The head of a benchtop rotary evaporator tilts through 45° on one level pivot, gripped by a slit clamp of 40 mm bore and 54 mm length that a hand knob draws shut with about 1,250 N. With the clamp's front face as datum, the head's housing ends in a flat face 16 mm in front, with an 18 mm hole on the axis and three M5 threads on a 27 mm circle; a retaining plate with matching holes and a 14 mm centre hole for the motor's cable lies behind the clamp and turns with the head. Up to 100 N hangs 184 mm in front of the datum, the clamp must hold 4 N·m by friction, covers leave a 45 mm opening in front, and 2,000 pivots are needed a year.

Every working face here is round, so the pivot is turned, from free-cutting steel, and zinc-plated. The journal is 39.94 mm across, so it turns once the knob is eased. Clamped, at a friction of 0.15, it holds 2 × 0.15 × 1,250 × 0.02 = 7.5 N·m against the 4 asked for.

A 44 mm collar bridges the 16 mm to the housing and bears on the clamp's front. A groove of 39 mm behind it lets the clamp's edge seat squarely. The far end stands 0.4 mm out of the clamp, so the retaining plate tightens on the pivot and leaves it free to turn.

A 17.8 mm spigot centres the housing. The cable passes through a 14 mm bore, and three 5.5 mm holes run the whole length, so that long screws tie plate, pivot and housing together. Bending at the groove is only 100 × 187 / 5,400 = 3.5 MPa, so there is strength to spare for all these holes.

The model, in CadQuery:

```python
"""Pivot, along z with its rear toward +z; the clamp's front face, the datum, is at z = 184."""

import cadquery as cq

PIVOT_D = 40
PIVOT_Y = 168
CLAMP_Y = 184
CLAMP_L = 54
PIVOT_END, PIVOT_SCREW_R, CABLE_BORE, SPIGOT_D = CLAMP_Y + CLAMP_L + 0.4, 13.5, 14, 18

PIVOT_SHAPE = [(PIVOT_D / 2 - 1, PIVOT_END), (PIVOT_D / 2 - 0.03, PIVOT_END - 1), (PIVOT_D / 2 - 0.03, CLAMP_Y + 3),
               (PIVOT_D / 2 - 0.5, CLAMP_Y + 3), (PIVOT_D / 2 - 0.5, CLAMP_Y), (22, CLAMP_Y), (22, PIVOT_Y)]
PIVOT_SPIGOT = [(SPIGOT_D / 2 - 0.1, PIVOT_Y), (SPIGOT_D / 2 - 0.1, PIVOT_Y - 3.5), (SPIGOT_D / 2 - 0.6, PIVOT_Y - 4)]  # centres the drive housing

pivot = (
    cq.Workplane("XZ")
    .polyline(PIVOT_SHAPE + PIVOT_SPIGOT + [(CABLE_BORE / 2, PIVOT_SPIGOT[-1][1]), (CABLE_BORE / 2, PIVOT_END)])
    .close()
    .revolve(360, (0, 0), (0, 1))
)
screws = (
    cq.Workplane("XY", origin=(0, 0, PIVOT_Y))
    .polarArray(PIVOT_SCREW_R, 180, 360, 3)
    .circle(5.5 / 2)
    .extrude(PIVOT_END - PIVOT_Y)
)

result = pivot.cut(screws)
```
